- Joins the two long beams of a floor track, on which a 2.1 t welding gantry travels.
- Datum: the track's centre line and the floor. The beams' inner faces stand 290 mm to each side. They are flat from 61 to 149 mm above the floor.
- A cable trough lies on the tie, so its top is flat and 145 mm above the floor.
- The ties at the track's ends also carry a buffer plate, 200 mm wide and welded to the middle of their outer side. In a crash it pushes with 14 kN along the track, at the centre line and 263 mm above the floor.
- The beams are steel, and the joint is never undone. Indoors, with weld dust.
- 420 a year.

The tie must hold the beams apart and, at the ends, take a push that both bends and twists it. A closed section suits both, so I saw 100 × 80 × 8 mm hollow section in S235 to 580 mm, with square ends.

The 80 mm stands upright, from 65 to 145 mm above the floor. That puts the trough at its height and leaves 4 mm of flat beam above and below for the weld. The 100 mm lies along the track, against the buffer. Taken as simply supported, 14,000 × 580 / 4 = 2.0 million N mm on 62,000 mm³ gives 33 MPa. The push acts 158 mm above the tie's middle and adds about 11 MPa of shear from twist.

Welding both ends closes the tube, so a 4.5 mm hole halfway along one side lets the hot air out. On the ties at the track's ends this side must face the middle of the track, or the buffer plate shuts the hole. All ties are cut alike, since a lighter type for the middle would only add a second stock size.

The model, in FreeCAD:

```python
"""Cross tie. z runs along it from one beam's inner face to the other's, x along the track and y up; y = 0 is 105 above the floor, and the track's centre line is at z = 290."""

import FreeCAD as App
import Part
from FreeCAD import Vector

TRACK_TUBE = (150, 120, 8, 16)  # width, height, wall, corner
TRACK_X = 365
TRACK_IN = TRACK_X - TRACK_TUBE[0] / 2
TIE_TUBE = (100, 80, 8, 16)


def panel(width, height, corner, length):
    """A bar along z with rounded corners."""
    box = Part.makeBox(width, height, length, Vector(-width / 2, -height / 2, 0))
    return box.makeFillet(corner, [e for e in box.Edges if e.BoundBox.ZLength > length / 2])


def tube(size, length):
    """A hollow section along z."""
    width, height, wall, corner = size
    return panel(width, height, corner, length).cut(
        panel(width - 2 * wall, height - 2 * wall, corner - wall, length)
    )


size = TIE_TUBE
length = 2 * TRACK_IN

part = tube(size, length)
vent = Part.makeCylinder(
    4.5 / 2, 3 * size[2], Vector(size[0] / 2 - 2 * size[2], 0, length / 2), Vector(1, 0, 0)
)

result = part.cut(vent)
Part.show(result)
```
